- Joins a clock's hour hand to the movement's hour tube. Nothing else holds the hand.
- Datum: the tube's shoulder, heights toward the viewer.
- Tube: acetal, 5 ±0.02 mm, thin-walled, with a plain seat from 0 to 4 mm; the shoulder is 5.8 mm across.
- Hand: aluminium, 0.5 mm thick, with a 6.2 mm hole. Its back face lies at 0.4 mm.
- The movement's threaded bush, 7.94 mm across, ends at -0.4 mm and stands still. The minute hand passes at 5.3 mm.
- The hand's weight puts up to 1.6 N mm on the joint, for years, at 5 to 35 °C.
- Pushed on by hand at the bench, to a positive stop.
- One in each clock, 20,000 a year.

The joint is a push fit on a plastic tube that gives, so the bore is what matters. It is 4.95 mm, held to +0.01/-0.025 mm after staking. Against the tube's limits the fit is then 0.02 to 0.095 mm tight. I estimate that the loosest still holds 5 N mm in the cold after creep, three times the hand's pull; that is to be tested.

The eyelet is brass, cold-headed from wire and pierced: soft enough to stake, firm enough to keep its bore. A flange 7.5 mm across and 2.5 mm long lies in front of the hand and gives the bore length. The neck passes through the hand and is staked until it fills the 6.2 mm hole and spreads to a 7.2 mm rim, 0.4 mm thick, behind.

That rim stops on the tube's shoulder and sets the hand's height. The grip is 3.4 mm long, inside the 4 mm seat.

CAD program (OpenSCAD, mm):

```openscad
// Hour collet, as staked.
// The origin is on the hand's front face and z runs toward the wall: the tube's shoulder is at z = 0.9.
// SEAT_Z and HOUR_Z are heights from the wall.

$fn = 96;

CHAMFER = 0.3;
TUBE_D = 5;
SEAT_Z = 57.9;
HAND_T = 0.5;
HOUR_Z = 58.3;

// a plain eyelet, pushed down to the hour tube's shoulder
COLLET_D = 7.5;
COLLET_L = 2.5;
COLLET_BORE = TUBE_D - 0.05;

// staking swells the neck to fill the hand's hole
HOUR_HOLE = 6.2;
COLLET_RIVET = 7.2;
RIVET_T = HOUR_Z - SEAT_Z;

module collet() {
    rotate_extrude()
        polygon([
            [COLLET_BORE / 2, -COLLET_L],
            [COLLET_D / 2 - CHAMFER, -COLLET_L],
            [COLLET_D / 2, -COLLET_L + CHAMFER],
            [COLLET_D / 2, 0],
            [HOUR_HOLE / 2, 0],
            [HOUR_HOLE / 2, HAND_T],
            [COLLET_RIVET / 2, HAND_T],
            [COLLET_RIVET / 2, HAND_T + RIVET_T],
            [COLLET_BORE / 2, HAND_T + RIVET_T]
        ]);
}

collet();
```
